- Joins a levelling foot to one lower corner of a welded steel machine stand.
- Datum: the two outer faces of the corner, and the underside of its tubes.
- Above it, flush at the underside, are a 50 mm square corner post and two 50 mm square rails that run from it along the two outer faces.
- The foot has an M20 stud, upright, 85 mm from each outer face. It is screwed up or down to level the machine, then locked by a nut from below.
- Load: the machine weighs 400 kg. On an uneven floor one foot may carry half of it, 2 kN. When the machine's swinging arm hits its stop, the floor also pushes the foot sideways with 0.9 kN, 130 mm below the tubes.
- Nothing may stand out past the stand's outer faces.
- Press shop floor, oily.
- 1200 a year.

The stud stands 35 mm inside the tubes' inner faces, so this plate is a short bracket in bending. I make it 120 mm square, which covers the corner and leaves 35 mm from the stud's centre to the free edges.

At 12 mm thick, and counting only one tube's edge as support, the stress is (2000 x 35 + 900 x 124) / (70 x 12² / 6) = 108 MPa. That is under half the yield of S235, which also welds readily to the tubes. The same 12 mm gives the M20 thread nearly five turns, and the lock nut takes up its play.

The blank is laser cut with 5 mm corner radii, then drilled and tapped. It needs no bends or ribs. It is welded under the corner and painted with the stand.

The part in FreeCAD (millimetres):

```python
"""Stand foot plate."""

import FreeCAD as App
import Part
from FreeCAD import Vector

PAD, PAD_T, PAD_HOLE = 120, 12, 85

plate = Part.makeBox(PAD, PAD, PAD_T, Vector(0, 0, -PAD_T))
corners = [e for e in plate.Edges if e.BoundBox.ZLength > PAD_T / 2]
plate = plate.makeFillet(5, corners)
plate = plate.cut(Part.makeCylinder(20 / 2, PAD_T + 2, Vector(PAD_HOLE, PAD_HOLE, -PAD_T - 1)))

result = plate
Part.show(result)
```
